The barrel is the body of an electric rod actuator. A piston slides inside it, and the whole unit is mounted by it. Datum: rear end face and bore axis, seen from the front.
- A bearing block (rear) and a cap (front), both 75 x 50 mm, seat on end faces 234 mm apart. Their spigots are 43.95 mm across and 5 long, and 43.8 across and 3 long.
- Each is held by four M6 screws on 50 x 25 mm, reaching 13.4 mm in at the rear and 16.4 at the front, and located by a 4 mm dowel 32.5 mm to the right, reaching 6 mm in.
- The piston has a 42.9 mm guide band and two keys, left and right, 10.2 mm wide and reaching 26.9 mm from the axis. They hold 5 N m.
- An M8 x 1 breather, 8 mm long, sits on the left, 34.5 mm from the datum.
- M5 and M6 nuts of the 25 mm T-slot series must fit anywhere along it.
- Axial load 5,340 N; indoors; 250 a year.

Slots, bore and key tracks all run the full length, so one extruded section in 6063-T6 makes them together. At 250 a year that is 58.5 m through one die. Milling the tracks inside a 234 mm bore would be slow work.

The bore is 43 mm, 0.1 over the guide band. The tracks are 10.3 mm wide and 54 across, which gives the keys 0.1 mm of play. Eight T-slots with 6.5 mm mouths lie in line with the screw ports. The wall above and below the bore is 3.5 mm, and 3 mm at the spigot seats.

After sawing, both ends are faced and bored to 44 mm, 5.5 deep, so the spigots never bottom. The ports are tapped 20 mm deep. Chamfers lead band and keys in. The breather's thread opens into the left track, through 10.5 mm of wall.

The part in CadQuery (millimetres):

```python
"""Barrel."""

import math
import cadquery as cq

OVERTRAVEL = 5
EXTENDED = 20
TAP_DRILL = {3: 2.5, 4: 3.3, 5: 4.2, 6: 5, 12: 10.2}
EDGE, FINE_EDGE = 0.5, 0.3  # lead-ins and broken edges
THREAD_MOUTH = 0.2
DOWEL_D = 4
DOWEL_X = 32.5
DOWEL_SLIP_D = 4.1
DOWEL_DEPTH = 8
PORT_THREAD = 8
FUNNEL_Z = 11.5
BODY_W = 75
BODY_H = 50
BARREL_L, BARREL_CORNER = 234, 2
TIE_X = 50
TIE_Y = 25
TIE_D = 6
TIE_THREAD = 20
SLOT_W, SLOT_LIP, SLOT_ROUND = 6.5, 2, 0.5
SLOT_ROOM_W, SLOT_ROOM_H, SLOT_FLOOR_W, SLOT_DEPTH = 13, 1.6, 6, 7.5
FLUTE_PITCH, FLUTE_W, FLUTE_FLOOR_W, FLUTE_DEPTH = 18.5, 10.5, 9.7, 0.4  # two shallow flutes in each broad face
BARREL_BORE, BORE_LEAD = 43, 0.4  # drawn to H10 like a cylinder tube
TRACK_W, TRACK_SPAN = 10.3, 54  # anti-rotation grooves, drawn to +0.1 with the bore
SPIGOT_D = 44
SEAT_DEPTH = 5.5
BLOCK_L = 26
THRUST_W = 10
THRUST_AT = -3
RETAINER_L = 14
BUMPER_T = 3
NUT_L = 30
SKIRT_L = 20
COLLAR_AT = THRUST_AT + 2 * THRUST_W
REAR_BUMPER_AT = COLLAR_AT + RETAINER_L
NUT_AT = REAR_BUMPER_AT + BUMPER_T + EXTENDED
CARRIER_AT = NUT_AT + NUT_L - SKIRT_L
PORT_AT = CARRIER_AT - EXTENDED + OVERTRAVEL + FUNNEL_Z


def corners(width, height, y=0):
    """The four corners of a hole pattern."""
    return [(sx * width / 2, y + sy * height / 2) for sx, sy in ((1, 1), (-1, 1), (-1, -1), (1, -1))]


TIES = corners(TIE_X, TIE_Y)


def front(z):
    """A plane that looks toward the rod's tip."""
    return cq.Workplane(cq.Plane((0, 0, z), (1, 0, 0), (0, 0, 1)))


def rear(z):
    """A plane that looks backwards, with the piece's own x."""
    return cq.Workplane(cq.Plane((0, 0, z), (1, 0, 0), (0, 0, -1)))


def beside(x, z, y=0):
    """A plane that looks sideways, away from the axis; its x runs along the actuator."""
    return cq.Workplane(cq.Plane((x, y, z), (0, 0, 1), (math.copysign(1, x), 0, 0)))


def barrel_extrusion():
    """The extruded section: eight T-slots, four screw ports, the bore and its two tracks."""
    half = [(SLOT_W / 2, 1), (SLOT_W / 2, -SLOT_LIP), (SLOT_ROOM_W / 2, -SLOT_LIP),
            (SLOT_ROOM_W / 2, -SLOT_LIP - SLOT_ROOM_H), (SLOT_FLOOR_W / 2, -SLOT_DEPTH)]
    slot = cq.Workplane("XY").polyline([(-x, y) for x, y in half] + half[::-1]).close().extrude(BARREL_L)

    body = cq.Workplane("XY").rect(BODY_W, BODY_H).extrude(BARREL_L).edges("|Z").fillet(BARREL_CORNER)
    for x, y in TIES:
        for px, py, angle in ((x, math.copysign(BODY_H / 2, y), 0 if y > 0 else 180),
                              (math.copysign(BODY_W / 2, x), y, -90 if x > 0 else 90)):
            body = body.cut(slot.rotate((0, 0, 0), (0, 0, 1), angle).translate((px, py, 0)))
    body = (
        body
        .cut(cq.Workplane("XY").circle(BARREL_BORE / 2).extrude(BARREL_L))
        .cut(cq.Workplane("XY").rect(TRACK_SPAN, TRACK_W).extrude(BARREL_L))
    )
    inside = (BODY_W + BODY_H) / 2 - BARREL_CORNER - 0.1
    body = (
        body.edges("|Z")
        .filter(lambda e: abs(e.Center().x) + abs(e.Center().y) < inside)
        .fillet(SLOT_ROUND)
    )

    flute = (
        cq.Workplane("XY")
        .polyline([(-FLUTE_FLOOR_W / 2, -FLUTE_DEPTH), (FLUTE_FLOOR_W / 2, -FLUTE_DEPTH),
                   (FLUTE_W / 2, 0), (-FLUTE_W / 2, 0)])
        .close()
        .extrude(BARREL_L)
    )
    for angle in (0, 180):
        for x in (-FLUTE_PITCH / 2, FLUTE_PITCH / 2):
            body = body.cut(flute.translate((x, BODY_H / 2, 0)).rotate((0, 0, 0), (0, 0, 1), angle))

    return body.cut(cq.Workplane("XY").pushPoints(TIES).circle(TAP_DRILL[TIE_D] / 2).extrude(BARREL_L))


def track_outline(over_size=0):
    return (
        cq.Sketch()
        .rect(TRACK_SPAN + 2 * over_size, TRACK_W + 2 * over_size)
        .vertices()
        .fillet(SLOT_ROUND + over_size)
    )


barrel = barrel_extrusion()
for end in (rear(0), front(BARREL_L)):
    barrel = (
        barrel.copyWorkplane(end)
        .pushPoints([(0, 0)])
        .cskHole(SPIGOT_D, SPIGOT_D + 2 * EDGE, 90, SEAT_DEPTH)
        # lead-in for the guide band
        .copyWorkplane(end)
        .pushPoints([(0, 0, -SEAT_DEPTH)])
        .cskHole(BARREL_BORE - 2 * EDGE, BARREL_BORE + 2 * BORE_LEAD, 90, 2 * EDGE)
        .copyWorkplane(end)
        .pushPoints(TIES)
        .cskHole(TIE_D, TIE_D + 2 * THREAD_MOUTH, 90, TIE_THREAD)
        .copyWorkplane(end)
        .pushPoints([(DOWEL_X, 0)])
        .cskHole(DOWEL_SLIP_D, DOWEL_D + 2 * FINE_EDGE, 90, DOWEL_DEPTH)
    )

# lead-in for the keys
key_lead = cq.Workplane("XY").placeSketch(track_outline(EDGE)).extrude(1.5 * EDGE, taper=45)
barrel = barrel.cut(key_lead).cut(key_lead.mirror("XY", (0, 0, BARREL_L / 2)))

barrel = (
    barrel.copyWorkplane(beside(-BODY_W / 2, PORT_AT - BLOCK_L))
    .pushPoints([(0, 0)])
    .cskHole(PORT_THREAD, PORT_THREAD + 2 * FINE_EDGE, 90, BODY_W / 2)
)

result = barrel
```
